- Joins a front wheel's upright to its lower ball joint and its tie rod.
- Datum: the lower ball joint's axis, which is vertical.
- The upright is a steel plate whose flat face stands 20 mm outboard of the datum and is 52 mm wide, centred on it.
- The lower joint's M12 stud comes from below, with a collar of 26 mm. Its ball is 22 mm under the seat.
- The tie rod's M12 stud comes from above, 114 mm behind the datum and 37 mm inboard, with a collar of 18 mm.
- The two seats are 10 mm apart in height.
- A kerb puts 8 kN sideways into the lower ball. The tie rod pushes with up to 2.3 kN.
- Left and right wheels each need one: twenty a year.

With the two seats 10 mm apart, one flat plate of 10 mm can take both studs, one on each face. It needs no bend, and turned over it fits the other wheel.

The kerb settles the material. The ball is 27 mm from the plate's mid-plane, so 8 kN bends the weld's edge with 216 N m. Over the full 52 mm of the upright's face, the section is 52 x 10² / 6 = 867 mm³. That gives 249 MPa, and direct load adds 15. Mild steel would yield; S355 has about a quarter in hand.

From that root the plate sweeps back and inward to the tie rod. The inner corner is rounded to 30, so that the arm does not start at a notch. Around the tie rod's hole there is metal for the collar and nut.

The outline is laser-cut. Both 12 mm holes are then reamed, since the studs must not work loose, and the edges are tumbled before welding.

The model, in CadQuery:

```python
"""Steering arm. The knuckle's lower lug; it leans inward so that the inner wheel turns further."""

from math import cos, radians, sin
import cadquery as cq

PLATE = 10
KINGPIN_X = 365
WEB_X = 400
WEB_T, STEER_ARM_ROOT = 15, 26  # the knuckle's web, and half the length of its weld to the steering arm
WEB_BACK = WEB_X - WEB_T
STEER_ARM = 120
ACKERMANN = 18
TIE_OUTER = (KINGPIN_X - STEER_ARM * sin(radians(ACKERMANN)), STEER_ARM * cos(radians(ACKERMANN)))


def plate(*corners):
    """A plate through corners (x, y), or (x, y, radius) where they are rounded."""
    body = cq.Workplane("XY").polyline([c[:2] for c in corners]).close().extrude(PLATE / 2, both=True)
    for x, y, radius in (c for c in corners if len(c) > 2):
        body = body.edges("|Z").edges(cq.selectors.NearestToPointSelector((x, y, 0))).fillet(radius)
    return body


root, x, y = WEB_BACK - KINGPIN_X, TIE_OUTER[0] - KINGPIN_X, TIE_OUTER[1]
arm = (
    plate((root, -STEER_ARM_ROOT), (root, STEER_ARM_ROOT), (8, 34, 15), (x + 10, y + 21, 14), (x - 21, y + 11, 14), (-18, 10, 30), (-18, -STEER_ARM_ROOT, 16))
    .faces(">Z")
    .workplane(origin=(0, 0, 0))
    .pushPoints([(0, 0), (x, y)])
    .hole(12)
)

result = arm
```
